- What it does: takes the thrust of the ram that tensions a rubber track, and passes it into the track frame.
- Datum: the ram's axis, midway between the frame's two side plates. Their inner faces stand 86 mm to each side.
- The plate on the +x side is 10 mm thick and may be cut through. It goes on last, and from then on no welding torch can get at the anchor from inside.
- The ram's base is 50 mm across, bears square on the anchor, and has an M12 thread in its middle.
- Thrust: 4 kN steady, 16 kN when the track recoils, 30 kN when the relief valve opens.
- Free height: 100 mm above the axis and 80 below.
- Mud and water; 300 pieces a year.

This is a short beam between two plates, loaded in its middle. A flat of S355, laser-cut and welded in, does it without any machining.

I make it 20 mm thick and 80 mm high. With 30 kN spread over the ram's 50 mm base and the ends taken as hinged, the moment is 1.1 kN m. Across the bolt hole that gives about 250 MPa; the welded ends bring it lower. At the usual recoil it is about half of that.

The near end is welded to the open plate from inside. The far end cannot be, so a tab 30 mm wide and 10 mm long passes through the closing plate and is welded from outside, flush with its face. The tab also places that plate.

One 13.5 mm hole takes the M12 bolt that holds the ram's base.

CAD program (build123d, mm):

```python
"""Ram anchor."""

import math
from build123d import *

CLEAR = {3: 3.4, 5: 5.5, 6: 6.6, 8: 9, 10: 11, 12: 13.5, 14: 15.5, 16: 17.5}  # clearance holes
FRAME_HALF = 86
OUTER_T = 10
ANCHOR_T = 20


def level(z=0):
    return Plane.XY.offset(z)


def outline(points, r=0):
    """A polygon whose corners have the radius r, or their own as a third number."""
    corners, stretches = [Vector(*p[:2]) for p in points], []
    for k, corner in enumerate(corners):
        radius = points[k][2] if len(points[k]) > 2 else r
        back, on = (corners[k - 1] - corner).normalized(), (corners[(k + 1) % len(corners)] - corner).normalized()
        half = math.radians(back.get_angle(on)) / 2
        reach, rise = radius / math.tan(half), radius / math.sin(half) - radius
        stretches.append([corner + back * reach, corner + (back + on).normalized() * rise, corner + on * reach] if reach > 0.01 else [corner])
    with BuildSketch() as sketch:
        with BuildLine():
            for last, this in zip([stretches[-1], *stretches], stretches):
                Line(last[-1], this[0])
                if len(this) > 1:
                    ThreePointArc(*this)
        make_face()
    return sketch.sketch


def discs(d, *spots):
    with BuildSketch() as sketch:
        with Locations(*(spots or [(0, 0)])):
            Circle(d / 2)
    return sketch.sketch


def drill(plane, d, spots, deep=60):
    """Holes that reach so deep to both sides of a plane."""
    extrude(plane * discs(d, *spots), deep, both=True, mode=Mode.SUBTRACT)


with BuildPart() as anchor:
    tab = FRAME_HALF + OUTER_T
    extrude(outline([(-FRAME_HALF, -45), (FRAME_HALF, -45), (FRAME_HALF, -15), (tab, -15), (tab, 15), (FRAME_HALF, 15), (FRAME_HALF, 35), (-FRAME_HALF, 35)]), ANCHOR_T / 2, both=True)
    drill(level(), CLEAR[12], [(0, 0)])

result = anchor.part
```
